Design a front wheel for a toy car from a building kit. In other models it works as a gear, so it has two jobs.

- As a gear: 40 teeth of module 1, meshing with its equal on parallel shafts and on shafts at right angles.
- As a wheel: it rolls freely on a table at up to 0.4 m/s and carries 2.5 N at most.
- Axle: a plastic cross, 7.7 mm over the tips, ribs 2.2 mm thick, ending 52 mm from the car's centre line. The wheel is pushed on by hand with less than 50 N and turns with it.
- The rail that carries the axle has its outer face 35 mm from the centre line. The wheel locates the axle against it, with 0.5 mm of play.
- The bumper's rear face is 25 mm ahead of the axle.
- 40,000 a year.

Forty teeth of module 1 give 42 mm over the tips, 4 mm clear of the bumper. The car simply rolls on the tooth tips. The teeth keep a straight tip for 3 mm of the 7.5 mm width, then bevel toward the outer face, where they can mesh at right angles.

ABS moulds such a dished shape accurately. Most walls are thin: a 1.5 mm web, a 1.4 mm rim and eight ribs of 1.1 mm. Behind the bevelled teeth a ring up to 4.7 mm thick remains, and sink there is to be checked on the first mouldings.

The hub stands 1 mm proud on the inner side, so only its end runs against the rail. The cross bore is tightest in line with the web, 0.05 mm under the axle's tips and 0.02 mm clear of its flanks. Four windows round the bore leave about 1 mm of wall.

The moulding gate sits in a notch 0.6 mm deep in the hub's end, so its stub cannot rub. Four 4.2 mm pin holes lie at 10 mm radius.

The part in CadQuery (millimetres):

```python
"""Front wheel. Z runs outward along the axle from the inner face of the teeth, which lies 36.5 from the car's centre line."""

import cadquery as cq
from math import cos, radians, sin, sqrt, tan

DRAFT, ROUND_DRAFT = 0.5, 0.8  # flat walls; cores and posts
SLOPE, ROUND_SLOPE = tan(radians(DRAFT)), tan(radians(ROUND_DRAFT))
CROSS_TIGHT, CROSS_PLAY = 0.05, 0.02  # a hub's waist grips the tips of the axle's ribs and clears their flanks, so that a child's hand slides it; the mould must be tuned to 0.01
LEAD_IN = 0.4
GATE_WELL_D = 1.9
GATE_WELL_H = 0.6
GRID = 10
AXLE_D, AXLE_RIB = 7.7, 2.2
FRONT_TEETH = 40
WHEEL_MODULE = 1
WHEEL_W, TIP_LAND, BEVEL, FACE_TOOTH = 7.5, 3, 3.2, 6
TOOTH_TIP, TOOTH_PITCH, TOOTH_FOOT, TOOTH_TAPER = 0.8, 1.5, 1.6, 0.8
WEB_Z, WEB_T, RIM_T, RIB_T = 2.8, 1.5, 1.4, 1.1
FRONT_DISH_R = 12.7
HUB_D, HUB_PROUD, HUB_WINDOW_D, HUB_SLEEVE = 13, 1, 10.6, 1
PIN_BOSS_D = 6.7
PIN_HOLE_D = 4.2


def polar(radius, angle):
    return radius * cos(radians(angle)), radius * sin(radians(angle))


def tip_radius(teeth):
    return WHEEL_MODULE * (teeth / 2 + 1)


def root_radius(teeth):
    return WHEEL_MODULE * (teeth / 2 - 1.25)


WEB_MIDDLE = WEB_Z + WEB_T / 2


def turned(*profile):
    """A round body about Z, from (radius, z) corners."""
    return cq.Workplane("XZ").polyline(profile).close().revolve(360, (0, 0, 0), (0, 1, 0))


def ring(body, count, start=0):
    """Copies of a body, evenly turned about Z."""
    shape = body.val()
    return cq.Workplane("XY").polarArray(0, start, 360, count).eachpoint(lambda loc: shape.moved(loc))


def block(x0, x1, y0, y1, z0, z1):
    """A pad, rib or pocket that narrows by the draft from z0 to z1."""
    base = cq.Plane(((x0 + x1) / 2, (y0 + y1) / 2, z0), (1, 0, 0), (0, 0, 1 if z1 > z0 else -1))
    return cq.Workplane(base).rect(abs(x1 - x0), abs(y1 - y0)).extrude(abs(z1 - z0), taper=DRAFT)


def gate_notch(z):
    """The notch across a hub's lower end in which its gate breaks off."""
    return block(AXLE_D / 2 - 1, HUB_D / 2 + 0.5, -GATE_WELL_D / 2 - 0.2, GATE_WELL_D / 2 + 0.2, z, z + GATE_WELL_H)


def cross(z, d, rib):
    """Outline at z of a bore that takes the kit's cross axle."""
    r, h = d / 2, rib / 2
    a = sqrt(r**2 - h**2)
    return (
        cq.Workplane("XY", origin=(0, 0, z))
        .moveTo(a, -h)
        .threePointArc((r, 0), (a, h))
        .lineTo(h, h)
        .lineTo(h, a)
        .threePointArc((0, r), (-h, a))
        .lineTo(-h, h)
        .lineTo(-a, h)
        .threePointArc((-r, 0), (-a, -h))
        .lineTo(-h, -h)
        .lineTo(-h, -a)
        .threePointArc((0, -r), (h, -a))
        .lineTo(h, -h)
        .close()
        .val()
    )


def cross_hub(z0, waist, z1):
    """What a hub loses: the cross bore, tightest at its waist, with its lead-ins, and four windows round its sleeve."""
    flare = lambda z: 2 * abs(z - waist) * ROUND_SLOPE
    r, side = HUB_WINDOW_D / 2, AXLE_RIB / 2 + HUB_SLEEVE
    reach = sqrt(r**2 - side**2)
    window = (
        cq.Workplane("XY", origin=(0, 0, z0))
        .moveTo(side, side)
        .lineTo(reach, side)
        .threePointArc(polar(r, 45), (side, reach))
        .close()
        .extrude(z1 - z0, taper=ROUND_DRAFT)
    )
    bore = cq.Solid.makeLoft([cross(z, AXLE_D - CROSS_TIGHT + flare(z), AXLE_RIB + CROSS_PLAY + flare(z)) for z in (z0, waist, z1)], True)
    return (
        cq.Workplane(obj=bore)
        .union(turned((0, z0), (AXLE_RIB, z0), (0, z0 + AXLE_RIB)))
        .union(turned((0, z1), (AXLE_RIB, z1), (0, z1 - AXLE_RIB)))
        .union(ring(window, 4))
    )


def waisted(d, z0, waist, z1, at):
    """A hole between two cores that meet at its waist, with a lead-in at z1."""
    bore = [(d / 2 + abs(z - waist) * ROUND_SLOPE, z) for z in (z0, waist, z1 - LEAD_IN)]
    return turned((0, z0), *bore, (bore[-1][0] + LEAD_IN * 0.8, z1), (0, z1)).translate((*at, 0))


def wheel_tooth(teeth):
    """One tooth along +X: thinner toward the outer face, and bevelled there."""
    tip = tip_radius(teeth)
    pitch, foot = tip - WHEEL_MODULE, tip - FACE_TOOTH - 0.5
    inner = root_radius(teeth) - RIM_T / 2

    def section(z, thin):
        y_tip, y_pitch, y_root, y_foot = (thin * t / 2 for t in (TOOTH_TIP, TOOTH_PITCH, TOOTH_FOOT + 0.1, TOOTH_FOOT))
        return (
            cq.Workplane("XY", origin=(0, 0, z))
            .moveTo(tip, y_tip)
            .threePointArc((pitch, y_pitch), (pitch - WHEEL_MODULE, y_root))
            .lineTo(foot, y_foot)
            .lineTo(foot, -y_foot)
            .lineTo(pitch - WHEEL_MODULE, -y_root)
            .threePointArc((pitch, -y_pitch), (tip, -y_tip))
            .close()
            .val()
        )

    bevel = (
        cq.Workplane("XZ")
        .polyline([(tip, 0), (tip + 1, 0), (tip + 1, WHEEL_W), (tip - BEVEL, WHEEL_W), (tip - 2 * TIP_LAND * SLOPE, TIP_LAND)])
        .close()
        .extrude(TOOTH_FOOT, both=True)
    )
    recess = (
        cq.Workplane("XZ")
        .polyline([(foot, 0), (inner, 0), (inner, WEB_MIDDLE), (foot, WEB_MIDDLE)])
        .close()
        .extrude(TOOTH_FOOT, both=True)
    )
    tooth = cq.Solid.makeLoft([section(0, 1), section(WHEEL_W, TOOTH_TAPER)], True)
    return cq.Workplane(obj=tooth).cut(bevel).cut(recess)


def wheel(teeth, dish_r, bosses, first_rib):
    """A dished gear with ribs on its inner side. bosses: place, outside and hole diameter."""
    root, web_top = root_radius(teeth), WEB_Z + WEB_T
    rim = root - RIM_T
    part = turned(
        (0, -HUB_PROUD), (HUB_D / 2 - 0.1, -HUB_PROUD), (HUB_D / 2, WEB_Z), (rim - 0.7, WEB_Z), (rim - 0.05, WEB_Z - 0.7), (rim, 0), (root, 0), (root - 0.05, TIP_LAND + 0.2),
        (tip_radius(teeth) - FACE_TOOTH + 0.3, WHEEL_W), (dish_r, WHEEL_W), (dish_r - 0.1, web_top), (0, web_top),
    )
    part = part.union(ring(block(HUB_D / 2 - 0.5, rim + 0.3, -RIB_T / 2, RIB_T / 2, WEB_Z + 0.1, 0.4), 8, first_rib))
    for at, d, _ in bosses:
        boss = turned((0, 0.2), (d / 2 - 0.05, 0.2), (d / 2, WEB_MIDDLE), (d / 2 - 0.05, WHEEL_W - 0.1), (0, WHEEL_W - 0.1))
        part = part.union(boss.translate((*at, 0)))
    for at, _, d in bosses:
        part = part.cut(waisted(d, 0, WEB_MIDDLE, WHEEL_W, at))
    part = part.cut(cross_hub(-HUB_PROUD, WEB_MIDDLE, web_top))
    return part.union(ring(wheel_tooth(teeth), teeth))


part = wheel(FRONT_TEETH, FRONT_DISH_R, [(polar(GRID, angle), PIN_BOSS_D - 0.5, PIN_HOLE_D) for angle in range(0, 360, 90)], 22.5)
part = part.cut(gate_notch(-HUB_PROUD))  # this hub's end runs against the nose rail

result = part
```
